- Supports one side of a 19 kg bench tool for bending busbar, and shows the fitter how far the bar has bent.
- Datums: the bench, the cylinder head's rear face, and the frame's vertical outer face, against which the foot lies.
- Fixings, both 37.5 mm above the bench: a 12 mm bolt shank at 39 mm forward and a 15.85 mm pin at 212 mm. Both need access from outside.
- Keep clear of a 24 mm washer centred at 13 mm forward. The frame ends at 242 mm.
- A loose 6 mm dowel lies across the frame at 175 mm forward, 37.5 mm above the bench. The foot must cover its hole and keep it in.
- The bar's lower edge passes 55 mm above the bench or higher.
- The bar folds round an upright nose of 8 mm radius, centred 175 mm forward and 22.2 mm inboard of the frame's face. Each leg swings forward, to 45 degrees for a right-angle bend.
- Load: about 150 N with a bar in place.
- Wet hands, chips and wear on the markings; 3,000 a year.

A channel does both jobs: its web bolts to the frame, its lower flange stands on the bench and its upper flange is the dial. It is laser cut and bent from 2 mm stainless 304, so the marks need no paint that could wear off.

The channel is 54 mm tall, which leaves 1 mm under the lowest bar, and its open side faces outward for access to the fixings. The 46 mm flanges give a broad stance. It starts 27 mm forward, 2 mm clear of the washer, and ends flush with the frame. Holes of 12.5 and 16.2 mm clear the bolt and pin and lie well away from the bends, which have a 2 mm inside radius. Between them the web is whole and shuts the dowel in.

The dial has lines at 0, 10, 20, 30, 45 and 60 degrees, engraved 0.2 mm wide. Each is tangent to the nose, just as the inner face of the bar's leg is, so the lines hold whatever the bar's thickness. Lines alone wouldn't tell the fitter how far the bar has bent: their steps are uneven, and nothing would mark the fifth as the right angle. So each has a 3 mm figure for the whole bend, which is twice the leg's angle: 0, 20, 40, 60, 90 and 120 degrees. The figures are engraved in the same 0.2 mm strokes, 1 mm forward of the lines, where the bar leaves them in sight. They read from the front, because a bar on edge hides the dial from behind.

CAD program (CadQuery, mm):

```python
"""Near foot. The bench is z = 0 and the frame's outer face x = 0; y = 0 is the foot's rear end, 27 mm forward of the cylinder head's rear face."""

from math import cos, dist, radians, sin
import cadquery as cq

AXIS_Z, OPENING = 135, 160
STRAP_L, STRAP_H, STRAP_T = 242, 35, 12
STRAP_OFF = (OPENING + STRAP_H) / 2
LOW_Z = AXIS_Z - STRAP_OFF
TONGUE = 20.4
FRAME_X = TONGUE / 2 + STRAP_T
BOLT_YS = (13, 39)
PIN_Y = 212
POST_NOSE = 45
NOSE_R = 8
MARK_W, MARK_DEPTH = 0.2, 0.3
FOOT_Y, FOOT_H, FOOT_W, FOOT_T, FOOT_R = 27, 54, 46, 2, 2
FOOT_L, FOOT_HOLES = STRAP_L - FOOT_Y, ((BOLT_YS[1], 12.5), (PIN_Y, 16.2))
DIAL_Y, DIAL_ANGLES, DIAL_FROM, DIAL_TO = PIN_Y - POST_NOSE + NOSE_R, (0, 10, 20, 30, 45, 60), 40, 72
FIGURE_H, FIGURE_W, FIGURE_STEP, FIGURE_GAP, FIGURE_IN = 3, 1.6, 2.4, 1, 5
FIGURES = {  # corners of each figure's strokes, as parts of its width and height
    "0": ((0, 0), (0, 1), (1, 1), (1, 0), (0, 0)),
    "1": ((0.5, 0), (0.5, 1)),
    "2": ((0, 1), (1, 1), (1, 0.5), (0, 0.5), (0, 0), (1, 0)),
    "4": ((0.7, 0), (0.7, 1), (0, 0.3), (1, 0.3)),
    "6": ((1, 1), (0, 1), (0, 0), (1, 0), (1, 0.5), (0, 0.5)),
    "9": ((0, 0), (1, 0), (1, 1), (0, 1), (0, 0.5), (1, 0.5)),
}


def dial_lines():
    """Ends of the angle lines, as (x, y) on the foot. Each is tangent to the post's nose, like the inner face of a bar's leg."""
    lines = []
    for angle in map(radians, DIAL_ANGLES):
        x, y = NOSE_R * sin(angle) - FRAME_X, DIAL_Y - NOSE_R * cos(angle) - FOOT_Y
        ends = max(DIAL_FROM, (6 - x) / cos(angle)), min(DIAL_TO, (FOOT_W - 2 - x) / cos(angle))
        lines.append([(x + r * cos(angle), y + r * sin(angle)) for r in ends])
    return lines


def figure_lines(hand):
    """Ends of the figures' strokes, as (x, y) on the foot. They give the whole bend and read from the front; those of a foot to be mirrored are laid out reversed."""
    lines = []
    for angle, (_, (x, y)) in zip(DIAL_ANGLES, dial_lines()):
        text, c, s = str(2 * angle), cos(radians(angle)), sin(radians(angle))
        for k, figure in enumerate(text):
            points = []
            for across, up in FIGURES[figure]:
                # u runs outward along the line from its outer end, v forward from the line
                u = -FIGURE_IN - hand * (FIGURE_W * (across - 0.5) + FIGURE_STEP * (k - (len(text) - 1) / 2))
                v = FIGURE_GAP + FIGURE_H * (1 - up)
                points.append((x + u * c - v * s, y + u * s + v * c))
            lines += zip(points, points[1:])
    return lines


hand = -1

foot = (
    cq.Workplane("XY")
    .box(FOOT_W, FOOT_L, FOOT_H, centered=False)
    .edges("|Y and <X")
    .fillet(FOOT_R + FOOT_T)
)
inside = (
    cq.Workplane("XY", origin=(FOOT_T, 0, FOOT_T))
    .box(FOOT_W - FOOT_T, FOOT_L, FOOT_H - 2 * FOOT_T, centered=False)
    .edges("|Y and <X")
    .fillet(FOOT_R)
)
foot = foot.cut(inside)

for y, d in FOOT_HOLES:
    foot = foot.cut(cq.Workplane("YZ").center(y - FOOT_Y, LOW_Z).circle(d / 2).extrude(FOOT_T))

for start, end in dial_lines() + figure_lines(hand):
    along = cq.Plane(origin=(*start, FOOT_H), xDir=(end[0] - start[0], end[1] - start[1], 0), normal=(0, 0, 1))
    mark = cq.Workplane(along).rect(dist(start, end), MARK_W, centered=(False, True)).extrude(-MARK_DEPTH)
    foot = foot.cut(mark)

if hand < 0:
    foot = foot.mirror("YZ")

result = foot
```
